The heavy grille on a concrete hopper swings open by 110° on two shoulder screws, and this piece joins the grille to one of them. The hinge axis is 37 mm above the grille's top face and 62 mm above the hopper's rim; the screw's shoulder is 16 mm in diameter and leaves 16 mm between its head and the fixed post. Half of the grille's 65 kg and half of its vibrator's 3 kN come to 1.8 kN in either direction, in wet concrete splash, and 80 pieces are needed a year.

I make it a plain upright plate, laser-cut from S355 and welded by its foot to the grille.

It is 15 mm thick, so the 16 mm shoulder keeps 1 mm of play and the hinge can't be clamped tight. The pressure on the screw is 1,800 / (15 × 16) = 7.5 MPa, low enough for a joint that moves only when someone opens the grille. The hole is 16.5 mm, because grit would soon jam a closer fit.

The foot is 62 mm long for the weld, and the plate narrows to a rounded top 28 mm above the axis. About 20 mm of steel remains round the hole. The lowest corner is √(32² + 37²) = 49 mm from the axis, so it clears the rim, 62 mm away, all through the swing.

The part in CadQuery (millimetres):

```python
"""Grille lug.

z is measured from the underside of the hopper's 8 mm rim: the rim's top is at z = 8, the grille's top face at 33 and the hinge axis at 70.
"""

import cadquery as cq

GRILLE_Z = (23, 33)
GRILLE_HINGE = (660, 70)
GRILLE_LUG_Y = (520, 535)

x, z = GRILLE_HINGE

result = (
    cq.Workplane("XZ")
    .polyline([(x - 32, GRILLE_Z[1]), (x + 30, GRILLE_Z[1]), (x + 26, z + 28), (x - 26, z + 28)])
    .close()
    .moveTo(x, z)
    .circle(16.5 / 2)
    .extrude(-(GRILLE_LUG_Y[1] - GRILLE_LUG_Y[0]))
    .faces(">Z")
    .edges("|Y")
    .fillet(24)
)
```
